This is the frame of a 295 g classroom line-following robot; 200 are needed a year. Datum: x forward from the wheel axis, y from the centreline.

- Two motors lie on top by a flat 6 mm below their axis, at x = 0, from |y| = 44 to 71. Cans are 15.5 mm across. Two 2.5 mm cable ties hold each, at |y| = 51.5 and 60.5.
- 16 mm gearboxes start at |y| = 71 and dip below the top face.
- M3 screws: boards (13 and 88, ±34); battery cover (4.5 and 73.5, 0); sensor bracket (183, 33 and 47).
- M2 screws: casters (199, ±46.75 and ±60.25); line array (196.6, ±35).
- Array plugs rise through the frame at x = 196 to 200, y = −18 to 8.
- A ribbon is tied down at x = 170, y = ±7.5.
- Knock: 40 N rearwards, 17.5 mm above the top face, at y = 40.
- Pupils must see wiring from below and add M3 and M2 parts.

Wiring must show through, and every interface lies in one plane. A flat sheet of 3 mm clear acrylic does both, and one laser set-up cuts the outline and all holes.

- Wings end at |y| = 65, 6 mm short of the gearboxes, which would otherwise foul the plate.
- Tie holes of 3.2 mm at x = ±8.5 let the ties run down close beside the cans.
- A notch in the crossbar, open to the front, passes the array's plugs.
- The neck is 30 mm wide. At its rearmost tie holes 23.6 mm is left, and the knock gives 40 × 19 / (23.6 × 3² / 6) = 21.5 MPa in bending. As it acts 40 mm off the centreline, it also bends the neck sideways, where the section modulus is 377 mm³: 40 × 40 / 377 = 4.2 MPa more at the edge. Together that is 26 MPa, against about 70 MPa for acrylic.
- Holes are 3.4 mm for M3 and 2.4 mm for M2. Spare ones, with slots, take pupils' parts, and the bracket's holes are repeated on the right.
- The deck ends at x = 94, which leaves 4.3 mm beside the front board screws. They need washers.

CAD program (CadQuery, mm):

```python
"""Chassis plate."""

import cadquery as cq

SIDES = (1, -1)  # left, right
M2_CLEAR, M3_CLEAR = 2.4, 3.4
GRID = 2.54  # default pitch of row(); the holes here have their own
PLATE_T = 3
WING_Y, NECK_Y, WAIST_Y, TAIL_X, DECK_X, BAR_X, NOSE_X = 65, 15, 56, -38, 94, 178, 208.5
PLATE_HALF = [
    (TAIL_X, 22, 3), (-40, 26, 2), (TAIL_X, 31, 2), (-41.5, 38, 5), (TAIL_X, 47, 5), (-34, 51, 4), (-34, WING_Y, 3),
    (38, WING_Y, 2), (48, WAIST_Y, 2), (82.5, WAIST_Y, 2), (84.5, 50.5, 2), (91, 50, 3), (DECK_X, 40, 8), (DECK_X, 24, 4), (103, NECK_Y, 8),
    (166, NECK_Y, 4), (BAR_X, 37, 20), (BAR_X, WING_Y, 13), (NOSE_X, WING_Y, 3), (NOSE_X, 41, 3), (213, 35.5, 3), (207.5, 28, 4),
    (194, 19, 1.5), (191.5, 8, 10),
]
SMALL_HOLE_D, TIE_HOLE_D = 2.4, 3.2
SPARE_HOLES = [(28, 35), (50, 30), (28, 24), (71, 35), (79.5, 34), (81, 24), (86, 21), (96.5, 0), (183, 19.5)]
SMALL_HOLES = [(-34, 19), (-30, 44), (2, 34), (37, 42), (58, 41), (63.5, 41), (77, 45.5), (82.5, 45), (86.5, 41), (111.5, 11), (139.5, 11)]
SPARE_SLOTS = [(14, 58.5, 7), (14, 49, 6), (48, 39, 12)]  # x, y and length across the plate
SLOT_D = 3
TIE_Y, TIE_X = (51.5, 60.5), 8.5
NECK_TIE_X, NECK_TIE_Y = 170, 7.5
NECK_HOLES, NECK_HOLE_PITCH = range(-1, 3), 5.5
BATTERY = (55, 30, 10)
GUARD = (5, 28, 10)
PACK_L, PACK_X = BATTERY[0] + GUARD[0], 39
PAD, PAD_SQUEEZE = (30, 20, 1.5), 0.5  # foam, which holds the cells down and lets them swell
COVER_PLAY = 0.5
COVER_BOSS_D = 8
COVER_ROOM = (PACK_L + 2 * COVER_PLAY, BATTERY[1] + 2 * COVER_PLAY, BATTERY[2] + PAD[2] - PAD_SQUEEZE)
COVER_SCREWS = COVER_ROOM[0] + COVER_BOSS_D
CARRIER_X = 50.5
POST_X = 37.5
POST_Y = 34
ARRAY_X = 199.5
ARRAY_SCREW = (-2.9, 35)
CASTER_X = 199
CASTER_Y = 53.5
CASTER_SCREWS = 13.5
EYE_Y = 40
BRACKET_SCREW_X = 183
BRACKET_SCREWS = 14


def both(points):
    """Points of the left half, with their twins on the right."""
    return sorted({(x, s * y) for x, y in points for s in SIDES})


def row(count, pitch=GRID, rows=(0,)):
    """Points in rows along x, about their middle."""
    return [((i - (count - 1) / 2) * pitch, y) for y in rows for i in range(count)]


def pair(span):
    return -span / 2, span / 2


POSTS = both([(-POST_X, POST_Y), (POST_X, POST_Y)])
ARRAY_SCREWS = both([ARRAY_SCREW])
CASTER_HOLES = both([(CASTER_X, CASTER_Y + y) for y in pair(CASTER_SCREWS)])
BRACKET_HOLES = [(BRACKET_SCREW_X, EYE_Y + y) for y in pair(BRACKET_SCREWS)]
COVER_HOLES = row(2, COVER_SCREWS)

corners = PLATE_HALF + [(x, -y, r) for x, y, r in reversed(PLATE_HALF)]
points = [(x, y) for x, y, _ in reversed(corners)]
outline = cq.Sketch().polygon(points + points[:1])
for x, y, r in corners:
    outline = outline.vertices(cq.selectors.NearestToPointSelector((x, y, 0))).fillet(r).reset()

plate = (
    cq.Workplane("XY")
    .placeSketch(outline)
    .extrude(PLATE_T)
    .faces(">Z")
    .workplane(origin=(0, 0, 0))
    .pushPoints([(CARRIER_X + x, y) for x, y in POSTS] + both(BRACKET_HOLES) + both(SPARE_HOLES))
    .hole(M3_CLEAR)
    .pushPoints(CASTER_HOLES + [(ARRAY_X + x, y) for x, y in ARRAY_SCREWS])
    .hole(M2_CLEAR)
    .pushPoints(both(SMALL_HOLES))
    .hole(SMALL_HOLE_D)
    .pushPoints(both([(s * TIE_X, y) for s in SIDES for y in TIE_Y]))
    .hole(TIE_HOLE_D)
    .pushPoints(both([(NECK_TIE_X + i * NECK_HOLE_PITCH, NECK_TIE_Y) for i in NECK_HOLES]))
    .hole(TIE_HOLE_D)
)
for x, y, length in SPARE_SLOTS:
    plate = plate.pushPoints(both([(x, y)])).slot2D(length, SLOT_D, 90).cutThruAll()
plate = plate.pushPoints([(PACK_X + x, y) for x, y in COVER_HOLES]).hole(M3_CLEAR)  # for the battery's cover

result = plate
```
